Behind two stacked module shelves a single conductor collects 250 A from the lower and 125 A from the upper one and brings all 375 A to a busbar in the case above. Taking z from the system's underside, x from its front (negative rearwards) and y from this conductor's own middle, the shelves offer upright copper tabs with their rear faces at x -337 and M6 nuts at y ±10, z 174 and 218.45. The busbar's top is at z 257.8, with an M8 thread at x -205. On the way up it passes a floor opening from y -27 to 77, shared with the 0 V conductor centred at y 50; the rear panel's inside is at x -354. The tiers are separate sheet-metal boxes, so heights vary a little. It is fitted from behind, 2,000 a year.

An L of 40 x 4 mm copper reaches everything with one bend: up behind the shelves, then forward on to the busbar. In plain bar 375 A is 2.3 A/mm². The tightest section is at the upper pair of bolt slots, where 40 - 2 x 6.6 = 26.8 mm is left, or 107 mm²: 3.5 A/mm² at most.

A 40 mm width leaves 7 mm to the edge of the floor opening and 10 mm to the 0 V conductor, if that is as wide.

All holes are slots with 2.4 mm of travel, upright at the shelves and fore-and-aft at the busbar. Without them, the height error of three stacked boxes would be forced into the joints.

The blank is laser cut, bent at an inner radius of 4 mm and tinned. The open L slides in from the rear once the tiers are joined.

The model, in CadQuery:

```python
"""Negative riser."""

import cadquery as cq

U = 44.45
HEIGHT = 8 * U - 0.8  # rack 19, 8U: 3U + 1U + 1U + 3U
T_CASE = 1.5
T_EAR = 2
T_BAR = 3
T_BUS = 4
BOLT_HOLE = {4: 4.5, 5: 5.5, 6: 6.6, 8: 9}
CASE_H = 131
DC_Z = HEIGHT - T_CASE - CASE_H
SHELF_Z = [CASE_H + T_EAR + n * U for n in range(2)]
RISER_X = -339
STANDOFF_H = 6
T_BACKPLANE = 2
BOARD_TOP = STANDOFF_H + T_BACKPLANE
JOINT_PITCH = 20
POSTS = {"negative": (-305, 30, 16), "return": (-321, -3, 8)}  # terminals behind each socket: x, y from the bay's middle, height
JOINT_Z = {pole: BOARD_TOP + h + T_BAR + 14 for pole, (_, _, h) in POSTS.items()}  # where a shelf bar meets its riser
BUS_W = 40
INSULATOR_H = 30
BOLT_TRAVEL = 2.4
BAR_Z = T_CASE + INSULATOR_H
LAP = BAR_Z + T_BUS  # what lies on another bar is at this height
CONTACTOR_SPAN = 90
JOINT_X = -115
BUS_X = JOINT_X - CONTACTOR_SPAN


def pm(size, about=0):
    return about - size, about + size


def slots(plane, points, thread, t):
    """Bolt holes with travel along the plane's x."""
    return (
        cq.Workplane(plane)
        .pushPoints(points)
        .slot2D(BOLT_TRAVEL + BOLT_HOLE[thread], BOLT_HOLE[thread])
        .extrude(-t)
    )


z = DC_Z + LAP + T_BUS / 2
joints = [shelf + JOINT_Z["negative"] for shelf in SHELF_Z]
start = joints[0] - 11
end = BUS_X + BUS_W / 2
back, front = pm(T_BUS / 2, RISER_X)
under, over = pm(T_BUS / 2, z)

# Runs up behind both shelves, then along to the bus
bar = (
    cq.Workplane("XZ")
    .polyline([(back, start), (front, start), (front, under), (end, under), (end, over), (back, over)])
    .close()
    .extrude(BUS_W / 2, both=True)
)
bar = bar.edges(cq.selectors.NearestToPointSelector((front, 0, under))).fillet(T_BUS)
bar = bar.edges(cq.selectors.NearestToPointSelector((back, 0, over))).fillet(2 * T_BUS)

riser_face = cq.Plane(origin=(front, 0, 0), xDir=(0, 0, 1), normal=(1, 0, 0))
bus_face = cq.Plane(origin=(0, 0, over), xDir=(1, 0, 0), normal=(0, 0, 1))
bar = bar.cut(slots(riser_face, [(h, y) for h in joints for y in pm(JOINT_PITCH / 2)], 6, T_BUS))
bar = bar.cut(slots(bus_face, [(BUS_X, 0)], 8, T_BUS))

result = bar
```
